What it does: closes the open top of a small robot's hood after the leads have been plugged in, and keeps the hood's side walls from spreading.

Datum: x from the centre, y back from the robot's face, z up from the ground (mm).

- Opening: 68 wide between the side walls, roof top at z = 85.
- Front brow: its rear edge is at y = 9, undercut at 45 degrees from z = 84.6 down to y = 7.4 at z = 83.
- Side ledges: tops at z = 83. Grooves from x = ±31.1 to ±34, floor at z = 81.6.
- Rear wall: y = 85 to 87, top at z = 82.7, M3 threads at x = ±14, z = 78.5.
- A battery door 50 wide ends below, at z = 74.8, and must open with the lid on.
- Two radio antennas stand underneath, up to z = 79.
- Ten a year; dry, up to 55 °C inside.

Antennas under the roof rule out metal, so the lid is PETG. Printed top down, its plate lies flat on the bed and everything else stands up from it.

The plate is 2 mm thick and 67.4 mm wide, which leaves 0.3 mm at each wall. Its front edge is bevelled at 45 degrees to slip under the brow, so the front needs no screws.

Two ribs, 1.2 mm deep, drop into the ledges' grooves. If a side wall moves outward, the ledge's lip meets the rib after 0.3 mm. The lid is set down 3 mm too far back and then pushed forward. The ribs therefore end at y = 81.7, or they would land on the rear wall.

A flange 50 mm wide hangs behind that wall and takes the two M3 screws. It stops at z = 75.2, which leaves 0.4 mm above the battery door.

The part in CadQuery (millimetres):

```python
"""Roof lid. Slides forward under the body's brow. Its ribs tie the side walls together, and its flange is screwed to the rear wall."""

import cadquery as cq

SIDES = (1, -1)  # left, right
PLAY, LEAD_IN = 0.3, 0.4  # between printed pieces, and the chamfer along the ribs' lower edges
M3_CLEAR = 3.4
BODY_W = 72
BODY_Z1 = 85
BODY_L, WALL = 87, 2
INNER_X, ROOF_Z, BACK_Y = BODY_W / 2 - WALL, BODY_Z1 - WALL, BODY_L - WALL
LID_Y = 9
LID_LAND = 0.4
LID_SLIDE = 3
LID_RIB = 1.2
LEDGE_W = 4.5
LEDGE_T = 1.6
ROOF_SCREW_X, ROOF_SCREW_Z, FLANGE_Z = 14, 78.5, 75.2
GROOVE_X = INNER_X - LEDGE_W + LEDGE_T
DECK_X = INNER_X - PLAY
DOOR_W = 50
DOOR_R = 2


tip = LID_Y - WALL + LID_LAND + 2 * PLAY
deck = (
    cq.Workplane("YZ")
    .polyline([(tip, ROOF_Z), (BODY_L, ROOF_Z), (BODY_L, BODY_Z1), (tip + WALL - LID_LAND, BODY_Z1), (tip, ROOF_Z + LID_LAND)])
    .close()
    .extrude(DECK_X, both=True)
)

rib_x0, rib_x1 = GROOVE_X + PLAY, DECK_X
rib_y0, rib_y1 = LID_Y + LID_SLIDE, BACK_Y - LID_SLIDE - PLAY
ribs = (
    cq.Workplane("XY", origin=(0, 0, ROOF_Z))
    .pushPoints([(side * (rib_x0 + rib_x1) / 2, (rib_y0 + rib_y1) / 2) for side in SIDES])
    .rect(rib_x1 - rib_x0, rib_y1 - rib_y0)
    .extrude(-LID_RIB)
    .faces("<Z")
    .edges("|Y")
    .chamfer(LEAD_IN)
)

flange = (
    cq.Workplane("XZ", origin=(0, BODY_L, 0))
    .moveTo(0, (FLANGE_Z + BODY_Z1) / 2)
    .rect(DOOR_W, BODY_Z1 - FLANGE_Z)
    .extrude(-WALL)
    .faces("<Z")
    .edges("|Y")
    .fillet(DOOR_R)
)
screw_holes = (
    cq.Workplane("XZ", origin=(0, BODY_L, 0))
    .pushPoints([(side * ROOF_SCREW_X, ROOF_SCREW_Z) for side in SIDES])
    .circle(M3_CLEAR / 2)
    .extrude(-WALL)
)

result = deck.union(ribs).union(flange.cut(screw_holes))
```
